Used coolant runs back to the tank by gravity through a hose, and the tank needs something to push that hose onto. The tank's side is flat 1.5 mm steel sheet, painted after it is welded. The connection's centre is 235 above the floor, and we'll cut the hole to match your bore.

The hose has a bore of 25 and is held by a worm-drive clip that takes up 31 of length. It comes off whenever the tank is rolled out for cleaning. The next obstacle is the machine's bed, 193 from the tank's side. Normal flow is up to 10 L/min of dirty emulsion with almost no pressure. Plan on 200 a year.

A piece of standard tube is enough. The hose's bore sets the outside at 25, and the S235 tube has a wall of 1.5. That matches the tank's sheet, so both edges heat alike in the weld.

The bore is then 22, or 380 mm². At 10 L/min the coolant moves at about 0.44 m/s, which a gravity return can manage.

It is sawn to 40 long. The clip takes 31 of that and leaves 9 beside the tank's wall, which keeps the hose's end and the clip clear of the weld. There is no bead at the end: the line has almost no pressure, and the hose has to come off often.

The stub is welded on before painting, so the powder coat covers tube, weld and tank together.

The part in OpenSCAD (millimetres):

```openscad
// Return stub.

$fn = 96;

TAIL_WALL = 1.5;
RETURN_STUB = [25, 40];

eps = 0.01;

// A plain tube along z. Its end at z = 0 is welded to the tank's side, and z points out toward the hose.
module ring(inside, outside, width) {
    difference() {
        cylinder(d = outside, h = width);
        translate([0, 0, -eps])
            cylinder(d = inside, h = width + 2 * eps);
    }
}

d = RETURN_STUB[0];
length = RETURN_STUB[1];

ring(d - 2 * TAIL_WALL, d, length);
```
